Each of a robot mower's two drive wheels needs a tread that grips wet grass and banks while it passes on 5 N m, with the axle 104 mm above the ground. The wheel's drum offers a seat 160 mm in diameter and 34 mm wide, in the 36 mm between an inboard flange 168 mm across and 3 mm thick and a cap rim 168.4 mm across and 2.5 mm thick, which is screwed on after the tyre; a guard passes at a radius of 110.5 mm, and the tread may stand out no more than 8 mm beyond the seat on either side. It runs outdoors in sun, frost and fertiliser at about 37 rpm, and 120,000 are needed a year.

Torque has to cross from a smooth drum into rubber without glue. I mould the bore 156 mm wide for the 160 mm seat, a stretch of 2.5 %. With a modulus near 4 MPa and about 480 mm² of section, the hoop pull is some 48 N. At a friction of 0.5 it holds 2π × 48 × 0.5 × 0.08 = 12 N m, against the 5 N m asked. Recesses take the flange and the cap's rim, which trap the tyre sideways.

The stretch also carries the tread outward, by about 1.8 mm. Tips moulded at a radius of 104 mm would stand at 105.8 mm on the drum, and the axle would sit up to 1.8 mm too high. So I mould the tips, the rib and the gaps' floors 1.8 mm further in, at radii of 102.2, 98.2 and 90.2 mm, and on the drum the tips come out to the 104 mm asked.

For grip there are two rows of 18 lugs, 12 mm high and about 5 mm thick at the tip, growing to 11 mm at the root. The rows are staggered, so one row's lug meets the ground over the other's gap. The gaps are scooped, with 7 mm rounds between floor and lug, so that soil lets go there. The corners where they meet the middle rib are drawn sharp and can hold soil; they need a 2 mm round before the mould is cut. A 3 mm rib between the rows stays 4 mm below the tips.

EPDM stands weather and sun. It is compression moulded, with the halves of the mould meeting on the middle rib, so each row of gaps draws out sideways.

CAD program (build123d, mm):

```python
"""Tyre. Two staggered rows of lugs with scooped gaps, and a rib between the rows. It is stretched onto the drum, and so takes the torque.
Drawn as moulded, unstretched. The axle is z, which runs outward from the inboard face of the drum's flange."""

import math
from build123d import *

WHEEL_R = 102.2     # as moulded; the stretch carries the tread out by 1.8, to 104 on the drum
TYRE_Z, TYRE_BASE, TYRE_RIB, TYRE_BEAD, LUGS = (-3, 42), 90.2, 98.2, 85, 18
TYRE_STRETCH = 2
CAP_Z = (39, 41.5)
RIM_R = 80
CUT = Mode.SUBTRACT


def polar(r, angle, about=(0, 0)):
    return about[0] + r * math.cos(math.radians(angle)), about[1] + r * math.sin(math.radians(angle))


def outline(points, plane=Plane.XY):
    """A closed sketch; a third number rounds that corner."""
    with BuildSketch() as sketch:
        Polygon(*[p[:2] for p in points], align=None)
        for p in points:
            if len(p) > 2 and p[2]:
                fillet(sketch.vertices().sort_by_distance(p[:2])[0], p[2])
    face = sketch.face()
    return plane * (face if face.normal_at().Z > 0 else -face)


def profile(points):
    """Half a section (radius, height), to revolve about z."""
    return outline(points, Plane.XZ)


z0, z1 = TYRE_Z
middle, pitch = (z0 + z1) / 2, 360 / LUGS
with BuildPart() as tyre:
    revolve(profile([(RIM_R + 0.3 - TYRE_STRETCH, 3), (TYRE_BEAD - 0.8, 3), (TYRE_BEAD - 0.8, z0), (TYRE_BASE - 3, z0), (WHEEL_R, z0 + 4), (WHEEL_R, z1 - 6), (TYRE_BASE - 3, z1),
                     (TYRE_BEAD, z1), (TYRE_BEAD - 0.2, CAP_Z[0]), (RIM_R - 0.3 - TYRE_STRETCH, CAP_Z[0])]))
    gap = [(WHEEL_R + 3, 9), (TYRE_BASE, 6.5, 7)]
    gap = [(*polar(r, a), *round_) for r, a, *round_ in gap + [(r, -a, *round_) for r, a, *round_ in gap[::-1]]]
    for first, start, end in ((pitch / 2, middle + 1.5, z1 + 1), (0, middle - 1.5, z0 - 1)):
        with BuildSketch(Plane.XY.offset(start)):
            with PolarLocations(0, LUGS, first):
                add(outline(gap))
        extrude(amount=end - start, mode=CUT)
        with BuildSketch(Plane.XY.offset(middle)):
            with PolarLocations(0, LUGS, first):
                add(outline(gap))
            Circle(TYRE_RIB, mode=CUT)
        extrude(amount=start - middle, mode=CUT)

result = tyre.part
```
